The motor driver in a robot joint draws 15 A at peak, and its transistors need a path for their heat into the joint's aluminium barrel. 9,000 such paths are needed a year.

Heights run from the top of two ribs in the barrel; radii from the joint's axis.
- Ribs: M3 threads at 51 mm radius, at 195° and 255°. The barrel's wall is at 55.5 mm.
- A taller rib, for a screw of the joint's cap, stands between them at 225°. It is 6.4 mm wide and reaches in to 50.3 mm radius.
- Circuit board: 94 mm across, underside at +3 mm. The transistors' heat comes through it between 195° and 285°, from 34 to 45 mm radius.
- A soft insulating pad covers that area. It is 1.3 mm thick when free and should be squeezed to 1 mm.
- A ring of 30 mm radius spins just below.
- Hexagon posts, 5.5 mm across flats, stand at 39 mm radius, at 180° and 300°.
- Screw heads are 3 mm high.

Heat has to travel sideways from the pad to two screws, so conductivity matters more than strength. Nearly pure aluminium, 1050-H14, conducts well and stamps cleanly, and 9,000 a year pay for the tool.

The board's underside is 3 mm above the ribs and the pad wants 1 mm, so the plate is 2 mm thick. It is a sector from 188° to 288°, which lies between the two posts. Its inner edge is three straight cuts, nowhere closer than 32 mm to the axis: under the whole pad, and 2 mm clear of the spinning ring.

Two ears reach out to about 55 mm, almost to the barrel's wall, and rest on the ribs. Between them the edge draws back and clears the cap screw's rib by 4 mm. Their 3.4 mm holes lie at 51 mm radius, so the screw heads stand beside the 47 mm radius of the board and not under it. Corners are rounded to 2.5 mm, and tumbling takes off burrs that could cut the pad.

CAD program (OpenSCAD, mm):

```openscad
// Heat plate. Leads the heat of a large bridge from the gap pad into the barrel.

$fn = 96;
eps = 0.01;

CLEARANCE = 3.4;  // M3
BRIDGE_ANGLE = 240;
HEAT_T = 2;
HEAT_SCREW_R = 51;
HEAT_IN = 33.5;
HEAT_OUT = 48;
HEAT_EAR = 55.2;
HEAT_EAR_HALF = 7;  // degrees each side of an ear
HEAT_SPAN = 48;  // degrees from the bridge's middle to the plate's far end
HEAT_CORNER = 2.5;
heat_ribs = [195, 255];

function polar(r, angle) = [r * cos(angle), r * sin(angle)];

// A sector under the bridge, with an ear on each of the two ribs.
module heat_plate_outline() {
    first = heat_ribs[0];
    second = heat_ribs[1];
    start = first - HEAT_EAR_HALF;
    end = BRIDGE_ANGLE + HEAT_SPAN;
    outer = [
        polar(HEAT_EAR, start),
        polar(HEAT_EAR, first + HEAT_EAR_HALF),
        polar(HEAT_OUT, first + 2 * HEAT_EAR_HALF),
        polar(HEAT_OUT, second - 2 * HEAT_EAR_HALF),
        polar(HEAT_EAR, second - HEAT_EAR_HALF),
        polar(HEAT_EAR, second + HEAT_EAR_HALF),
        polar(HEAT_OUT, second + 2 * HEAT_EAR_HALF),
        polar(HEAT_OUT, end)
    ];
    inner = [for (k = [0:3]) polar(HEAT_IN, end + (start - end) * k / 3)];
    polygon(concat(outer, inner));
}

// Rounds outer and inner corners alike.
module fillet(r) {
    offset(r = -r) offset(delta = r)
        offset(r = r) offset(delta = -r)
            children();
}

difference() {
    linear_extrude(HEAT_T)
        fillet(HEAT_CORNER) heat_plate_outline();
    for (angle = heat_ribs)
        translate(concat(polar(HEAT_SCREW_R, angle), -eps))
            cylinder(d = CLEARANCE, h = HEAT_T + 2 * eps);
}
```
